Background: a warehouse robot's drive wheel has a steel hub that stays on the gearmotor's shaft and an outer part that fitters change when the tread is worn. Design the body of that outer part.

Datum: the hub's outer face, on the axis; outboard is positive.

- Hub: 50 mm across behind the face. A pilot of 23.96 mm stands out 4 mm, with five M5 threads on a 36 mm circle round it.
- The shaft's end washer, 22 mm across, lies on the pilot.
- A polyurethane tread is moulded on, 125 mm across and 32 mm wide, its middle at −3.5 mm.
- The tread must not creep round or slide off.
- Wheel load 300 N with knocks from floor joints; torque 20 N m peak.
- The tread must run true to the shaft.
- 600 a year.

The tread's middle lies inboard of the hub's face, so the hub has to sit inside the wheel. A 54 mm well, 19.5 mm deep, takes its outer end with 2 mm all round. A 5 mm web closes the well and bears on the hub's face.

The web's 24 mm bore runs on the hub's pilot, which centres the wheel, while five 5.5 mm holes take the screws. At 20 N m each screw's share is 20 / 0.018 / 5 = 222 N, which the clamped joint carries by friction.

Round the web is a solid ring of 101 mm, as wide as the tread. A rib of 112 mm, 19 mm wide, stands in its middle, so the moulded tread is locked sideways; knurling the rib holds it against turning.

All of it is round apart from the screw holes, so it is turned from 6061-T6 in two chuckings and then drilled. A shallow dish, 3 mm deep, opens the outer face.

CAD program (FreeCAD, mm):

```python
"""Wheel rim."""

import math

import FreeCAD as App
import Part
from FreeCAD import Vector

WHEEL_D = 125
WHEEL_WIDE = 32
RIM_D = 101
WHEEL_BOLTS, WHEEL_PCD, RIM_WEB, RIM_SEAT = 5, 36, 5, 3.5  # the web's inner face lies RIM_SEAT outboard of the tread's middle
RIM_DISH, RIM_DISH_DEEP, RIM_WELL = 76, 3, 54
TREAD_WALL = 6.5  # the tread is moulded round a knurled rib of the rim
HUB_PILOT = 24


def sin(degrees):
    return math.sin(math.radians(degrees))


def cos(degrees):
    return math.cos(math.radians(degrees))


def rods(d, start, end, points=((0, 0),)):
    """Cylinders square to the XY plane, from start to end along its normal."""
    return [Part.makeCylinder(d / 2, end - start, Vector(x, y, start)) for x, y in points]


def turned(*profile):
    """Revolves (diameter, z) corners about Z."""
    corners = [Vector(d / 2, 0, z) for d, z in profile]
    half = Part.Face(Part.makePolygon(corners + corners[:1]))
    return half.revolve(Vector(0, 0, 0), Vector(0, 0, 1), 360)


WHEEL_HOLES = [(WHEEL_PCD / 2 * cos(180 + 360 * k / WHEEL_BOLTS), WHEEL_PCD / 2 * sin(180 + 360 * k / WHEEL_BOLTS)) for k in range(WHEEL_BOLTS)]
RIM_IN, RIM_OUT = -WHEEL_WIDE / 2 - RIM_SEAT, WHEEL_WIDE / 2 - RIM_SEAT
RIM_RIB_D = WHEEL_D - 2 * TREAD_WALL

dish, near, far = RIM_OUT - RIM_DISH_DEEP, RIM_IN + TREAD_WALL, RIM_OUT - TREAD_WALL
rim = turned((RIM_WELL, RIM_IN), (RIM_D, RIM_IN), (RIM_D, near), (RIM_RIB_D, near), (RIM_RIB_D, far), (RIM_D, far), (RIM_D, RIM_OUT),
             (RIM_DISH + 2 * RIM_DISH_DEEP, RIM_OUT), (RIM_DISH, dish), (RIM_WELL, dish),
             (RIM_WELL, RIM_WEB), (HUB_PILOT, RIM_WEB), (HUB_PILOT, 0.5), (HUB_PILOT + 1, 0), (RIM_WELL, 0))

result = rim.cut(rods(5.5, 0, RIM_WEB, WHEEL_HOLES))
Part.show(result)
```
